This wheel takes the drive at 4:1 from a case-hardened steel pinion in a small servo: module 0.3, 12 teeth of 25 degrees, no profile shift, tooth thickness reduced by 0.05 mm, 9.0 mm away. At peak it delivers 0.73 N m to a second steel pinion, on which it sits; that one has 14 teeth of module 0.4 and 25 degrees, shifted +0.25, tooth thickness reduced by 0.05 mm, and its end is turned down to 5.9 mm over a length of 2.2 mm against a shoulder. The output shaft's neck, 6.5 mm in diameter, stands 10.9 mm from the wheel's axis. Speed is 119 rpm, with grease, and the moulded centres vary a little. The order is 100,000 a year.

Four to one on 12 teeth gives 48, and 0.3 × 60 / 2 = 9.0 mm fits the centres without any shift. The tips are 15.0 mm across, and pass the output's neck with 10.9 - 7.5 - 3.25 = 0.15 mm to spare. That is tight, but a smaller wheel would lose the ratio.

The teeth carry 0.73 / 0.0072 = 101 N, so the wheel uses the whole 2.2 mm of its seat as face width. It is brass, which hobs quickly and beds in against hard steel. As brass is the weaker partner, its teeth are 0.04 mm thicker, using the room that the thinner pinion leaves. A further 0.03 mm comes off for free running.

The bore is 5.4 mm, broached with 14 notches out to 5.87 mm. The pinion's own teeth press into them with 0.03 mm of grip, so the wheel can't slip at peak torque. Edges are broken by 0.1 mm.

CAD program (FreeCAD, mm):

```python
"""Wheel 3."""

import math
import FreeCAD as App
import Part
from FreeCAD import Vector

BACKLASH = 0.01  # taken off every tooth; the wheels give more, so that they run free on moulded centres


class Gear:
    def __init__(self, module, teeth, shift, pressure=20, extra=0, backlash=BACKLASH):
        self.module = module
        self.teeth = teeth
        self.shift = shift
        self.pressure = pressure
        self.extra = extra
        self.backlash = backlash


WHEEL_3 = Gear(0.3, 48, 0, 25, 0.04, backlash=0.03)
PINION_3 = Gear(0.4, 14, 0.25, 25, -0.04)
EDGE = 0.1  # break on small turned edges


class Pinion:
    def __init__(self, gear, length, seat_d, seat_l, wheel_bore):
        self.gear = gear
        self.length = length
        self.seat_d = seat_d
        self.seat_l = seat_l
        self.wheel_bore = wheel_bore


STEEL_3 = Pinion(PINION_3, 7.3, 5.9, 2.2, 5.4)
SEAT_PRESS = 0.03
WHEEL_3_T = STEEL_3.seat_l
UP = Vector(0, 0, 1)


def tip_d(gear):
    return gear.module * (gear.teeth + 2 + 2 * gear.shift)


def root_d(gear):
    return tip_d(gear) - 4.5 * gear.module


def polar(radius, angle):
    return Vector(radius * math.cos(angle), radius * math.sin(angle), 0)


def half_tooth(gear, radius):
    """Half the angle that an involute tooth takes up at this radius."""
    pressure, pitch_r = math.radians(gear.pressure), gear.module * gear.teeth / 2
    roll = math.acos(min(pitch_r * math.cos(pressure) / radius, 1))
    thickness = gear.module * (math.pi / 2 + 2 * gear.shift * math.tan(pressure)) + gear.extra - gear.backlash
    return thickness / (2 * pitch_r) + math.tan(pressure) - pressure - math.tan(roll) + roll


def gap_flanks(gear):
    """Points from root to tip on both flanks of the gap that follows the tooth on +x."""
    root, tip, middle = root_d(gear) / 2, tip_d(gear) / 2, math.pi / gear.teeth
    radii = [root + (tip - root) * share for share in (0, 0.3, 0.55, 0.8, 1.03)]
    return [[polar(r, middle + side * (middle - half_tooth(gear, r))) for r in radii] for side in (-1, 1)]


def spline(points):
    curve = Part.BSplineCurve()
    curve.interpolate(points)
    return curve.toShape()


def tooth_gaps(gear, z):
    """All the gaps of a gear at height z; a tooth points along +x."""
    flanks, tip, middle = gap_flanks(gear), tip_d(gear) / 2, math.pi / gear.teeth
    outside = Part.makePolygon([flanks[0][-1], polar(tip + gear.module, middle), flanks[1][-1]])
    root = Part.LineSegment(flanks[1][0], flanks[0][0]).toShape()
    outline = Part.Wire([spline(flanks[0])] + outside.Edges + [spline(flanks[1]), root])
    gap = Part.Face(outline).translated(Vector(0, 0, z))
    return [gap.rotated(Vector(0, 0, 0), UP, k * 360 / gear.teeth) for k in range(gear.teeth)]


def serration(pinion):
    """Corners of the broach that lets a pinion's turned-down teeth into its wheel."""
    gear, inner, outer = pinion.gear, pinion.wheel_bore / 2, (pinion.seat_d - SEAT_PRESS) / 2
    tooth = [(inner, -1), (outer, -1), (outer, 0), (outer, 1), (inner, 1)]
    return [[polar(r, k * math.tau / gear.teeth + side * half_tooth(gear, r)) for r, side in tooth] for k in range(gear.teeth)]


def serrated_bore(pinion):
    teeth, edges = serration(pinion), []
    for k, corners in enumerate(teeth):
        following = teeth[(k + 1) % len(teeth)]
        between = polar(pinion.wheel_bore / 2, (k + 0.5) * math.tau / len(teeth))
        edges += Part.makePolygon(corners).Edges
        edges.append(Part.Arc(corners[-1], between, following[0]).toShape())
    return Part.Face(Part.Wire(edges))


wheel = Part.makeCylinder(tip_d(WHEEL_3) / 2, WHEEL_3_T)
wheel = wheel.makeChamfer(EDGE, [e for e in wheel.Edges if isinstance(e.Curve, Part.Circle)])
# the seam of the blank goes into a gap, so that every tooth tip stays whole
wheel = wheel.rotated(Vector(0, 0, 0), UP, 180 / WHEEL_3.teeth)
wheel = wheel.cut(serrated_bore(STEEL_3).extrude(UP * WHEEL_3_T))
wheel = wheel.cut([gap.extrude(UP * WHEEL_3_T) for gap in tooth_gaps(WHEEL_3, 0)])

result = wheel
Part.show(result)
```
